At the end of a robot's forearm, a worm drive pitches the hand. We need its housing, 60 a year. Zero is the wrist's axis, in the wheel's middle plane; x points back into the forearm.

The wheel is 43 × 12 mm. On the hand's side a needle bearing, 26 × 12 mm, begins 7 mm from the middle plane, followed by a 28 × 35 × 4 seal. On the other side a 44 mm ring carries the second bearing, under a 46 mm cap.

The worm lies 26 mm beside the axis. Its angular contact bearings are 22 × 7 mm, from x = −23, and 24 × 6 mm, from x = 17. A 32 mm motor mount begins at 23.5; the motor is 28 mm thick.

The forearm's tube, 40 mm bore, begins at x = 50 on the worm's axis. Five thin leads pass through to the cap.

Torque is 30 N m, 45 at peak. Worm thrust reaches 2.2 kN. The tube must come off for repairs.

Because the tube has to come off, I screw it on instead of bonding it: a 39.9 mm spigot, 20 mm long, has four radial M4 threads. Ahead of it, a 46 mm neck leaves the three countersunk screws of the motor mount in reach.

The body is 7075-T6, milled from billet in four set-ups. Its drum has a 26 mm radius, so 4 mm of wall stands round the 44 mm gear room. That room opens on the cap's side only. The hand's side has just the needle bearing's seat and the seal's.

The worm's two bearings sit in bores on one axis. The far one stands on the floor of its bore, and the motor mount presses the near one toward it, so the 2.2 kN is taken both ways. The leads have two 5 mm channels beside the worm, which run out as slots through the spigot's wall, under the tube.

CAD program (build123d, mm):

```python
"""Wrist housing."""

import math
from build123d import *

LEAD_IN = 0.4


class Sizes:
    """A set of named sizes."""

    def __init__(self, **sizes):
        self.__dict__.update(sizes)

    def but(self, **sizes):
        return Sizes(**{**vars(self), **sizes})


BIG_MOTOR = Sizes(name="Large", d=42, head=62, can=98, boss=22, pcd=32, m=4, shaft=10, out=28, key=3, key_l=14)
SMALL_MOTOR = Sizes(name="Small", d=28, head=38, can=92, boss=14, pcd=22, m=3, shaft=6, out=19, key=2, key_l=8)
BEARINGS = {"6001": (12, 28, 8), "6005": (25, 47, 12), "6802": (15, 24, 5), "6805": (25, 37, 7), "6807": (35, 47, 7), "6808": (40, 52, 7), "708": (8, 22, 7), "7901": (12, 24, 6),
            "QJ203": (17, 40, 12), "32005": (25, 47, 15), "NCF3005": (25, 47, 16), "HK1212": (12, 18, 12), "HK2012": (20, 26, 12)}
BIG = Sizes(name="Large", worm="Large worm", module=2.5, teeth=20, centres=36, lean=0, worm_d=19, lead_angle=7.5, wheel_d=59, face_w=16, wheel_w=20, wheel_hub=35, thread=12.5,
            paired=False, far="HK1212", far_x=-18, far_count=1, near="QJ203", near_x=27, collar_d=22, collar_x=23, tunnel=25,
            adapter_x=45, adapter_d=44, adapter_l=11, adapter_screw_x=50.5, motor=BIG_MOTOR,
            shaft=25, bore=12, key=8, key_l=20, link_key_z=-55, link_key_l=36, bearing="NCF3005", below=0, above=0, room=60, half=30,
            seal=(30, 40, 4), link_z=-35, chamber=41, encoder=5, encoder_gap=1.5, ring_step=19, ring_collar=52, ring_flat=25.5, cap_d=62, cap_floor=26.5, cap_top=45, cap_m=4,
            drum_r=34, socket_x=36, spigot_l=40, way_r=25, way_d=6.4, way_angles=(17, 37), way_end=24, way_turn=48, slip_ring=40, plug=(16, 18, 6))
SMALL = Sizes(name="Small", worm="Small worm", module=1.25, teeth=32, centres=26, lean=0, worm_d=11.8, lead_angle=6, wheel_d=43, face_w=10, wheel_w=12, wheel_hub=30, thread=8.5,
              paired=True, far="708", far_x=-16, far_count=1, near="7901", near_x=17, collar_d=15, collar_x=14, tunnel=23,
              adapter_x=23.5, adapter_d=32, adapter_l=10, adapter_screw_x=28.5, motor=SMALL_MOTOR,
              shaft=20, bore=8, key=4, key_l=10, link_key_z=-28.5, link_key_l=16, bearing="HK2012", below=1, above=2.5, room=44, half=23,
              seal=(28, 35, 4), link_z=-25, chamber=30, encoder=3.5, encoder_gap=1, ring_step=12, ring_collar=41, ring_flat=16.5, cap_d=46, cap_floor=19.5, cap_top=35, cap_m=3,
              drum_r=26, socket_x=50, spigot_l=20, way_r=18, way_d=5, way_angles=(19, 39), way_end=0, way_turn=55, slip_ring=20, plug=(10, 12, 5))
ADAPTER_M = 4
WORM_SHIM_T = 0.5  # chosen when the bearings are in, to take out their play
WORM_CLIP = (42.5, 1.85, 1.75)
WAY_RECESS, WAY_RECESS_AT = (36, 7), (15.5, 17.5)  # large drive only, where the harness rises over the outer bearing: diameter and height, centre
WAY_SLOT = (24.3, 8.2, (18, 37))  # large drive only, where the two channels are one slot beside the motor: its radius, width and angles
CAP_SCREW_ANGLES = (200, 260, 320)
HOUSING_EDGE_R = 2.5
FOREARM_D = 45
FOREARM_SEAT = 40
WRIST_ADAPTER_SCREWS = (90, 180, 270)
WRIST_TUBE_SCREW_X = 60
CLEARANCE = {3: 3.4, 4: 4.5, 5: 5.5, 6: 6.6, 8: 9, 10: 11}
CAP_HEAD = {3: 5.5, 4: 7, 5: 8.5, 6: 10, 8: 13}  # ISO 4762
FLAT_HEAD = 2.24  # ISO 10642, times the thread
PILOT_PLAY = 0.1
SNUG = 0.01
CUP_TIGHT = 0.03  # a needle bearing's seat
X, Y, Z = Vector(1, 0, 0), Vector(0, 1, 0), Vector(0, 0, 1)
BELOW = (Align.CENTER, Align.CENTER, Align.MAX)
CUT = Mode.SUBTRACT


def polar(r, degrees):
    return r * math.cos(math.radians(degrees)), r * math.sin(math.radians(degrees))


def frame(origin, z=Z, x=None):
    return Plane(origin, x_dir=x, z_dir=z).location


def mouths(points, out):
    """Where holes begin or screw heads bear; each place has its z pointing out."""
    return [frame(p, out) for p in points]


def top(places, z):
    return mouths([(x, y, z) for x, y in places], Z)


def under(places, z):
    return mouths([(x, y, z) for x, y in places], -Z)


def radial(r, z, angles=(0, 90, 180, 270)):
    return [frame((*polar(r, a), z), Vector(*polar(1, a))) for a in angles]


def within(place, places):
    return [place * p for p in places]


def holes(places, d, depth):
    with Locations(*places):
        Cylinder(d / 2, depth, align=BELOW, mode=CUT)


def seat_d(size):
    """The bore that takes a bearing's outer ring; a needle bearing's drawn cup needs a tighter one (R6 in aluminium)."""
    return BEARINGS[size][1] - (CUP_TIGHT if size.startswith("HK") else SNUG)


def seats(places, d, depth):
    """Bores with a lead-in."""
    for place in places:
        turn((0, 0), (d + 2 * LEAD_IN, 0), (d, -LEAD_IN), (d, -depth), (0, -depth), axis=place, mode=CUT)


def passages(places, m, depth, sunk=0):
    """Clearance holes for screws, counterbored if sunk."""
    holes(places, CLEARANCE[m], depth)
    if sunk:
        holes(places, CAP_HEAD[m] + 0.5, sunk)


def countersinks(places, m, depth):
    """Clearance holes for ISO 10642 screws."""
    holes(places, CLEARANCE[m], depth)
    with Locations(*places):
        Cone(0, FLAT_HEAD * m / 2, FLAT_HEAD * m / 2, align=BELOW, mode=CUT)


def half_section(*corners, axis=None):
    """The half section of a round shape from corners (diameter, z) or (diameter, z, chamfer)."""
    spots = [Vector(c[0] / 2, c[1]) for c in corners]
    points = []
    for k, (spot, corner) in enumerate(zip(spots, corners)):
        beside = (spots[k - 1], spots[(k + 1) % len(spots)])
        points += [spot + (other - spot).normalized() * corner[2] for other in beside] if len(corner) > 2 else [spot]
    return (axis or Location()) * Plane.XZ.location * Face(Wire.make_polygon(points))


def turn(*corners, axis=None, mode=Mode.ADD):
    """Revolves a half section about z, or about the z of axis."""
    revolve(half_section(*corners, axis=axis), Axis.Z.located(axis or Location()), mode=mode)


def tangents(circles):
    """The direction of the outward normal on each run from one circle (x, y, r) to the next, counter-clockwise."""
    return [math.atan2(b[1] - a[1], b[0] - a[0]) - math.acos((a[2] - b[2]) / math.dist(a[:2], b[:2])) for a, b in zip(circles, circles[1:] + circles[:1])]


def wrap(*circles):
    """The face that a string round these circles (x, y, r) encloses."""
    normals = tangents(circles)
    on = lambda c, a: (c[0] + c[2] * math.cos(a), c[1] + c[2] * math.sin(a))
    edges = []
    for k, (c, leave) in enumerate(zip(circles, normals)):
        arrive = normals[k - 1]
        if c[2]:
            edges.append(Edge.make_three_point_arc(on(c, arrive), on(c, arrive + (leave - arrive) % math.tau / 2), on(c, leave)))
        edges.append(Edge.make_line(on(c, leave), on(circles[(k + 1) % len(circles)], leave)))
    return Face(Wire(edges))


def prism(shape, z0, z1, on=Plane.XY, mode=Mode.ADD):
    extrude(on.offset(z0).location * shape, z1 - z0, dir=on.z_dir, mode=mode)


def worm_axis(drive, side):
    """The worm's place in its drive: z toward the motor, x toward the wheel."""
    return Rot(0, 0, -side * drive.lean) * frame((0, side * drive.centres, 0), X, -side * Y)


def far_end(drive):
    return drive.far_x - drive.far_count * BEARINGS[drive.far][2]


def near_end(drive):
    return drive.near_x + BEARINGS[drive.near][2]


def bearing_bottom(drive):
    return -drive.wheel_w / 2 - drive.below - BEARINGS[drive.bearing][2]


def bearing_top(drive):
    return drive.wheel_w / 2 + drive.above + BEARINGS[drive.bearing][2]


def way_point(drive, side, angle, r=None):
    """Where the harness channel lies beside the worm, so many degrees from z toward the wheel: y and z."""
    up, toward = polar(r or drive.way_r, angle)
    return side * (drive.centres - toward), up


def cap_screws(drive, side, r):
    return radial(r, bearing_top(drive) - BEARINGS[drive.bearing][2] + 5, [side * a for a in CAP_SCREW_ANGLES])


def worm_clip_x():
    """Where the groove of the large worm's circlip begins."""
    return near_end(BIG) + WORM_SHIM_T + WORM_CLIP[2] - WORM_CLIP[1]


def drive_room(drive, side, back, front, mouth):
    """Cuts the wheel's room from z = back to front, the worm's tunnel out to x = mouth, and all their seats."""
    far_d, near_d, seat = (seat_d(size) for size in (drive.far, drive.near, drive.bearing))
    far_outside, seal, inner = BEARINGS[drive.far][1], drive.seal[1], -drive.wheel_w / 2 - drive.below
    seats(top([(0, 0)], front), drive.room, front - inner)
    seats(top([(0, 0)], inner), seat, inner - bearing_bottom(drive))
    seats(under([(0, 0)], back), seal, bearing_bottom(drive) - back)
    floor, clip = far_end(drive), worm_clip_x()
    if drive.paired:  # a pair of angular contact bearings, set by the shim under the adapter
        near = [(drive.tunnel, drive.near_x - 1), (near_d, drive.near_x - 1), (near_d, drive.adapter_x - 0.2), (drive.adapter_d, drive.adapter_x - 0.2)]
    else:  # a four-point bearing between a shoulder and a circlip takes the thrust both ways
        near = [(drive.tunnel, drive.near_x - 1.5), (32, drive.near_x - 1.5), (32, drive.near_x), (near_d, drive.near_x), (near_d, clip), (WORM_CLIP[0], clip), (WORM_CLIP[0], clip + WORM_CLIP[1]),
                (near_d, clip + WORM_CLIP[1]), (near_d, drive.adapter_x), (drive.adapter_d, drive.adapter_x)]
    turn((0, floor - 0.5), (far_outside - 5, floor - 0.5), (far_outside - 5, floor), (far_d, floor), (far_d, drive.far_x), (drive.tunnel, drive.far_x), *near,
         (drive.adapter_d, mouth - LEAD_IN), (drive.adapter_d + 2 * LEAD_IN, mouth), (0, mouth), axis=worm_axis(drive, side), mode=CUT)


def round_worm(drive, side, r, x, angles=(0, 90, 180, 270)):
    """Places round the worm's axis; 0 faces the wheel."""
    return within(worm_axis(drive, side), radial(r, x, angles))


drive = SMALL
side = -1
barrel_d = FOREARM_D + 1
seat = FOREARM_SEAT
nose_r = 16

a, r, cheek, end, spigot = drive.centres, barrel_d / 2, drive.drum_r + 2, drive.socket_x + drive.spigot_l, seat - PILOT_PLAY
profile = wrap((0, 0, drive.drum_r), (cheek, a - r - 3, 0), (cheek, a + r + 1, 0), (nose_r - drive.drum_r, a + r + 1 - nose_r, nose_r))
with BuildPart() as housing:
    prism(profile, -r - 1, r + 1, Plane.XY if side > 0 else Plane.XY.rotated((180, 0, 0)))
    prism(wrap((side * a, 0, r), *[(-side * cheek, side * k * r, 0) for k in (1, -1)]), -cheek, cheek + 1, Plane.YZ, Mode.INTERSECT)
    on_flank = lambda p: abs(math.hypot(max(side * p.Y - a, 0), p.Z) - r) < 0.01
    fillet(housing.edges().filter_by(lambda e: on_flank(e @ 0.5) and (e @ 0.5).X < cheek - 0.1 and not (e.geom_type == GeomType.LINE and abs((e % 0).X) > 0.99)), HOUSING_EDGE_R)
    neck = [(barrel_d, cheek), (barrel_d, drive.socket_x)] if drive.socket_x > cheek else []
    turn((0, cheek), *neck, (spigot, drive.socket_x), (spigot, end, 1), (0, end), axis=worm_axis(drive, side))
    drive_room(drive, side, -r, r, end)
    seats(top([(0, 0)], r), drive.cap_d, r - drive.cap_floor)
    holes(mouths([(end, *way_point(drive, side, angle)) for angle in drive.way_angles], X), drive.way_d, end - drive.way_end)  # the harness channels
    countersinks(cap_screws(drive, side, drive.drum_r), drive.cap_m, drive.drum_r - drive.room / 2 + 1)
    if drive is BIG:
        holes(top([WAY_RECESS_AT], drive.cap_floor), *WAY_RECESS)
        prism(wrap(*[(*way_point(drive, side, angle, WAY_SLOT[0]), WAY_SLOT[1] / 2) for angle in WAY_SLOT[2]]), drive.adapter_x, end, Plane.YZ, CUT)
        passages(round_worm(drive, side, spigot / 2, drive.adapter_screw_x), ADAPTER_M, 12)
    else:
        countersinks(round_worm(drive, side, r, drive.adapter_screw_x, WRIST_ADAPTER_SCREWS), ADAPTER_M, 9)
        holes(round_worm(drive, side, spigot / 2, WRIST_TUBE_SCREW_X), 4, 6)

result = housing.part
```
